Wires and an air hose run through the middle of a robot joint, past a rotor shaft that spins at 3,200 rpm. They need a sleeve that turns with the joint's slow output and also drives the output encoder.

Along the axis, from the inner face of the joint's output ring (z = 0):

- The output ring has a 30 mm bore from z −17 to 0.
- The rotor's bore is 36 mm, up to z 158.
- A 30 × 42 × 7 bearing between sleeve and rotor lies at z 158 to 165. It must put no thrust on the encoder.
- The encoder's ring, 3 mm thick with a 29.44 mm bore, starts at z 165.5.
- A fixed reading head with a 31 mm hole covers z 169 to 170.

Two 5.5 mm cores, a 5 mm cable and an 8 mm hose pass side by side, 24.8 mm across. 400 a year.

The leads need 24.8 mm and the rotor leaves 36 mm. A 32 mm drawn tube with a 26 mm bore fits between: it passes the leads and keeps 2 mm from the spinning shaft. Aluminium 6061-T6 is light, and drawn tube needs turning only at its ends.

The front end is 29.96 mm for 17 mm, bonded in the output ring, with its shoulder against that ring's inner face. The rear seat is 29.98 mm, so the bearing slides on it, with 0.5 mm free at each side. A further step down to 29.4 mm gives the encoder ring a shoulder of its own. Movement in the bearing therefore never reaches the ring.

The tube ends at z 170.5, just past the reading head, so the leads can't rub on that. Both ends of the bore are chamfered where the leads enter. Overall length is 187.5 mm.

The model, in CadQuery:

```python
"""Large cable tube. z = 0 is the reducer's seat; the output ring's inner face, from which the brief measures, lies at z = -16."""

import cadquery as cq

BEARING_W = 7
ENCODER_T = 3
TUBE_FLOAT, RING_STEP = 0.5, 0.6  # the cable tube slides so far each way in its bearing, so that no thrust reaches the encoder ring on its own shoulder

tube_d, tube_end, tube_bore = 32, 30, 26
tube_bearing = (42, 7)
back, overhang, stack = 50, 6.5, 55
flange_t, out, brake_t = 14, 36, 17

# The stack of a joint along its axis, from the reducer's seat (0) toward the cap.
foot = -flange_t - 2
stack0 = back + 3 + overhang
stack1 = stack0 + stack
wall0 = stack1 + overhang + 1.5
wall1 = wall0 + BEARING_W + 2
brake1 = wall1 + brake_t
shaft1 = brake1 + 4
tube_bearing_z = shaft1 - ENCODER_T - TUBE_FLOAT - tube_bearing[1]

start, journal, ring, end = 3 - out, tube_bearing_z - TUBE_FLOAT, brake1 + 1, shaft1 + 2

# The half section of a round piece, as (diameter, z)
section = [
    (tube_bore, start),
    (tube_end - 0.04, start),
    (tube_end - 0.04, foot),
    (tube_d, foot),
    (tube_d, journal),
    (tube_end - 0.02, journal),
    (tube_end - 0.02, ring),
    (tube_end - RING_STEP, ring),
    (tube_end - RING_STEP, end),
    (tube_bore, end),
]

inner, outer = cq.selectors.RadiusNthSelector(0), cq.selectors.RadiusNthSelector(-1)

tube = (
    cq.Workplane("XZ")
    .polyline([(d / 2, z) for d, z in section])
    .close()
    .revolve(360, (0, 0, 0), (0, 1, 0))
)
tube = tube.faces("<Z").edges(inner).chamfer(0.5)
tube = tube.faces("<Z").edges(outer).chamfer(0.3)
tube = tube.faces(">Z").edges(outer).chamfer(0.2)
tube = tube.faces(">Z").edges(inner).chamfer(0.3)

result = tube
```
